Inside a toy robot's face, eye lamps, an infrared emitter and a receiver share one board. Light from one must not reach another, or the toy sees obstacles that aren't there. Design the piece that keeps them apart.

Datum: head centre; x left, y back, z up, mm.
- Board: front face at y −13.5.
- Eyes: 15.8 × 12.8 round (±14.1, 2.7), lit through a milky lens whose back is 4.8 below the head's skin and whose lower edge is at z −5.5.
- Visor: its back is 3.5 below the same skin, which lies at y −31.5 in the middle.
- Emitter at (0, 2.7): keep 4.5 clear round it. It shines through a 7.8 hole in the lens.
- Receiver at (0, −11.6): keep clear 18 wide, z −14.5 to −7.5.
- Two visor bosses, 4.2 thick, meet the board at (±21, −8.6).

No load but its own weight; 200,000 a year.

Black ABS stops the light, and one moulding makes all four chambers, so nothing has to be aligned in assembly.

The eye chambers end 0.1 mm behind the lens. The infrared ones go farther, right up to the visor's back, because light creeping sideways through the lens would reach the receiver as a false echo. The emitter's tube is 5 mm wide inside and 7.6 outside at the board, and passes through the lens's hole. The receiver's chamber is 18.4 × 7.5 mm.

Walls are 1.3 mm at the board and thin to about 1.0 mm at the far end, as both faces are drafted to leave the mould.

A web, 1.2 mm thick, lies on the board and joins the chambers. Its two eyes slip over the visor's bosses, which locate the baffle. The board then traps it, so it needs no screws of its own.

The model, in CadQuery:

```python
"""Light baffle. The eyes' chambers end at the lens. The infrared ones run from the board right up to the visor, so that the receiver sees only echoes."""

import math
import cadquery as cq

DRAFT = 1.0
RIB_DRAFT = 0.6
SEAM = 0.1
BIG, SMALL = 2.6, 2.0  # thread-forming screws
BOSS = {BIG: 5.4, SMALL: 4.2}
HEAD_A = 44.0  # half width
HEAD_R = 31.5
HEAD_N = 2.15  # fullness from ear to ear
CROWN_N = 2.1  # over the crown
JAW_N = 2.8  # under the jaw
VISOR_BACK = 3.5
EYE_X, EYE_Z = 14.1, 2.7
EYE = [(0, -6.4, 0), (3.4, -6.4, 10.5), (7.9, -3.7, 3.6), (7.9, 3.7, 3.6), (3.4, 6.4, 10.5), (0, 6.4, 0)]
LENS_BACK = 4.8
EYE_BOARD_Y = -13.5
EYE_SCREW = (21.0, -8.6)
EMITTER_AT = (0.0, EYE_Z)  # between the eyes
EMITTER_TUBE = 5.0
RECEIVER_ROOM = (9.2, -14.8, -7.3)  # half width, bottom and top
BAFFLE = 1.2


def tan(degrees):
    return math.tan(math.radians(degrees))


def polar(r, degrees):
    return r * math.cos(math.radians(degrees)), r * math.sin(math.radians(degrees))


def across(y):
    """The plane of x and z at y; its normal points to the front."""
    return cq.Workplane("XZ", origin=(0, y, 0))


def both(half):
    """A symmetric outline from its right half, which starts and ends on the centre line."""
    return half[1:-1] + [(-u, v, r) for u, v, r in half[-2:0:-1]]


def pairs(spots):
    return [(way * u, v) for u, v in spots for way in (1, -1)]


def rect(u0, u1, v0, v1, r=0.0):
    (u0, u1), (v0, v1) = sorted((u0, u1)), sorted((v0, v1))
    return [(u0, v0, r), (u1, v0, r), (u1, v1, r), (u0, v1, r)]


def shifted(corners, du, dv):
    return [(u + du, v + dv, r) for u, v, r in corners]


def outline(plane, corners, grow=0.0):
    """Lines and arcs round the convex, counterclockwise corners, moved outward by grow."""
    points, bends = [cq.Vector(u, v) for u, v, _ in corners], []
    for k, p in enumerate(points):
        a, b = (p - points[k - 1]).normalized(), (points[(k + 1) % len(points)] - p).normalized()
        turn = a.getAngle(b)
        q = p + cq.Vector(a.y + b.y, -a.x - b.x) * (grow / (1 + a.dot(b)))
        r = corners[k][2] and corners[k][2] + grow
        run = r * math.tan(turn / 2)
        bends.append((q - a * run, q + (b - a).normalized() * (r / math.cos(turn / 2) - r), q + b * run) if r else (q,))
    start = bends[-1][-1]
    drawing = plane.moveTo(start.x, start.y)
    for bend in bends:
        drawing = drawing.lineTo(bend[0].x, bend[0].y)
        if len(bend) == 3:
            drawing = drawing.threePointArc((bend[1].x, bend[1].y), (bend[2].x, bend[2].y))
    return drawing.close()


def prism(plane, corners, length, draft=0.0, grow=0.0):
    """The outline drawn along the plane's normal; it spreads by the draft, or narrows by a negative one."""
    near = outline(plane, corners, grow)
    if not draft:
        return near.extrude(length)
    return outline(near.workplane(offset=length), corners, grow + length * tan(draft)).loft(ruled=True)


def arch(half, rise, powers, lean=DRAFT):
    """Half a superellipse from (half, 0) over (0, rise) to (-half, 0), closed by its chord; it leans in from the chord by the draft."""
    fine, lean, count = [], min(tan(lean) * abs(rise), 0.5 * half), 16
    for k in range(401):
        c, s = math.cos(k * math.pi / 400), math.sin(k * math.pi / 400) * (0 < k < 400)
        size = (abs(c) ** powers[c < 0] + s ** powers[c < 0]) ** (-1 / powers[c < 0])
        fine.append(cq.Vector((half - lean * s * size) * c * size, rise * s * size))
    run = [0.0]
    for a, b in zip(fine, fine[1:]):
        run.append(run[-1] + (b - a).Length)
    points = [fine[0]]
    for k in range(1, count):
        s = run[-1] * k / count
        i = sum(length <= s for length in run) - 1
        points.append(fine[i] + (fine[i + 1] - fine[i]) * ((s - run[i]) / (run[i + 1] - run[i])))
    points.append(fine[-1])
    ways = [cq.Vector(-lean, way * rise).normalized() * (run[-1] / count) for way in (1, -1)]
    curve = cq.Edge.makeSpline(points, tangents=ways, parameters=list(range(count + 1)), scale=False)
    return cq.Wire.assembleEdges([curve, cq.Edge.makeLine(points[-1], points[0])])


FRONT = -1


def head_body(depth, side):
    sections = []
    for k in range(19):
        c, s = polar(1, 9 + 9 * k)
        size = (abs(c) ** HEAD_N + s ** HEAD_N) ** (-1 / HEAD_N)
        r = (HEAD_R - depth) * s * size
        plane = cq.Plane(origin=((HEAD_A - depth) * c * size, 0, 0), xDir=(0, 0, 1), normal=(-1, 0, 0))
        sections.append(arch(r, side * r, (CROWN_N, JAW_N), DRAFT / s).moved(cq.Location(plane)))
    return cq.Workplane(obj=cq.Solid.makeLoft(sections))


TO_FRONT = (0, -1, 0)


def eye_rooms(grow, draft):
    right, left = [prism(across(EYE_BOARD_Y), shifted(both(EYE), x, EYE_Z), 16, draft, grow + 0.2) for x in (EYE_X, -EYE_X)]
    return right.union(left)


def infrared_rooms(grow, draft):
    """A tube round the emitter and a chamber round the receiver."""
    half, low, high = RECEIVER_ROOM
    r = EMITTER_TUBE / 2 + grow
    tube = cq.Solid.makeCone(r, r + 16 * tan(draft), 16, cq.Vector(EMITTER_AT[0], EYE_BOARD_Y, EMITTER_AT[1]), cq.Vector(*TO_FRONT))
    return prism(across(EYE_BOARD_Y), rect(-half, half, low, high, 1.5), 16, draft, grow).union(cq.Workplane(obj=tube))


# web, with eyes over the visor's bosses
web = prism(across(EYE_BOARD_Y), rect(-EYE_X, EYE_X, RECEIVER_ROOM[2] - 1, EYE_Z + 3), BAFFLE)
for x, z in pairs([EYE_SCREW]):
    web = web.union(prism(
        across(EYE_BOARD_Y),
        rect(math.copysign(RECEIVER_ROOM[0], x), x + math.copysign(3.6, x), z - 3.6, z + 8, 3),
        BAFFLE,
    ))

baffle = (
    eye_rooms(BAFFLE + 0.1, -RIB_DRAFT)
    .union(prism(across(EYE_BOARD_Y), rect(-EYE_X, EYE_X, EYE_Z - 0.7, EYE_Z + 0.7), 16, -RIB_DRAFT))  # ties the emitter's tube to them
    .union(web)
    .intersect(head_body(LENS_BACK + SEAM, FRONT))
    .union(infrared_rooms(BAFFLE + 0.1, -RIB_DRAFT).intersect(head_body(VISOR_BACK, FRONT)))
    .cut(eye_rooms(0, RIB_DRAFT))
    .cut(infrared_rooms(0, RIB_DRAFT))
    .cut(across(EYE_BOARD_Y).pushPoints(pairs([EYE_SCREW])).circle((BOSS[SMALL] + 0.3) / 2).extrude(3))
)

result = baffle
```
